A robot's column must turn slightly more than half a circle each way and then be stopped mechanically. This piece pivots on the fixed base and is thrown to either side by a dog on the column. From the pivot's axis, which is horizontal and radial to the column, the dog passes 86 to 120 mm above. It is 32 mm wide with upright flanks, and its path has a radius of 163 mm. It must be held when its leading flank is about 32 mm past the pivot. Two buffers, 40 mm across, stand 76 mm to each side with their flat tops 18 mm below the axis. The pivot is a 20 mm shoulder screw with 20.2 mm between boss and head. The drive can push with 2,450 Nm about the column's axis. Spray and grit reach the place. Quantity: 1,500 a year.

At the stop, the dog pushes with 2,450 / 0.163 = 15 kN, so this is a strength part. It is laser cut from 20 mm 42CrMo4. Rolled plate can be about 1 mm thicker than its nominal size, and the screw's head would then clamp the pawl, so one face is ground until the pawl is 20.0 mm thick at most, which leaves at least 0.2 mm of side play. The laser would leave a skin too hard for a reamer, so the eye is drilled from the solid, then reamed to 20.04 mm, and the pawl is blackened. Blackening alone does not stop rust in this spray, and a rusted eye, with only a few hundredths of a millimetre of play, could seize on its screw. The eye and the screw's shoulder are therefore coated with water-resistant grease when they are fitted. At each service the screw is drawn out, both are wiped clean of grit, and the grease is renewed. The screw's thread is kept free of grease and gets fresh thread locker each time, or the screw could work loose.

The shape is an anchor: a finger 120 mm high and two arms. Leaning 32°, the finger's face crosses the dog's lower edge 32 mm beyond the pivot, where the dog must stop. The underside of each arm is angled by the same 32°, so it lies flat on its buffer and does not dig in with an edge. Both halves are alike because the column arrives from both sides.

The finger is 36 mm wide. Square to its leaning face the push is 17.7 kN, about 56 mm above the arms' root. That gives 17,700 × 56 / (20 × 36² / 6) = 230 MPa, which would bring plain structural steel to yield. The arms taper from 37 mm deep to 12 mm at the tip, as their bending moment falls.

The model, in CadQuery:

```python
"""Stop pawl, drawn lying flat: the pivot's axis is z, and the finger points along y, which is up on the robot when the pawl stands upright."""

import math
import cadquery as cq

SLIP = 0.04


def both_sides(half):
    """An outline from its half at positive x, listed from the bottom to the top."""
    return [*half, *[(-x, y) for x, y in reversed(half) if x]]


PAWL_SCREW = 20  # shoulder diameter
PAWL_THICK = 20
PAWL_LEAN = 32
PAWL_HALF = 18
PAWL_FINGER = 120
PAWL_ARM = 92
PAWL_EYE = PAWL_SCREW + SLIP  # greased when fitted and at each service


def pawl_outline():
    """A finger, and two arms that lie flat on their buffers when it leans."""
    c, s = math.cos(math.radians(PAWL_LEAN)), math.sin(math.radians(PAWL_LEAN))
    tip = [(PAWL_ARM * c - y * s, PAWL_ARM * s + y * c) for y in (-PAWL_HALF, -PAWL_HALF / 3)]
    return both_sides([(0, -PAWL_HALF / c), *tip, (PAWL_HALF, 34), (PAWL_HALF, PAWL_FINGER)])


pawl = cq.Workplane("XY").polyline(pawl_outline()).close().extrude(PAWL_THICK)

# arm tips, pivot end, finger roots, fingertip
pawl = pawl.edges("|Z").filter(lambda e: abs(e.Center().x) > 80).fillet(2)
pawl = pawl.edges("|Z").edges("<Y").fillet(PAWL_HALF)
pawl = (
    pawl.edges("|Z")
    .edges(cq.selectors.BoxSelector((-PAWL_HALF - 1, 33, 0), (PAWL_HALF + 1, 35, PAWL_THICK)))
    .fillet(10)
)
pawl = pawl.edges("|Z").edges(">Y").fillet(4)

pawl = pawl.faces(">Z").workplane(origin=(0, 0, 0)).hole(PAWL_EYE)

result = pawl
```
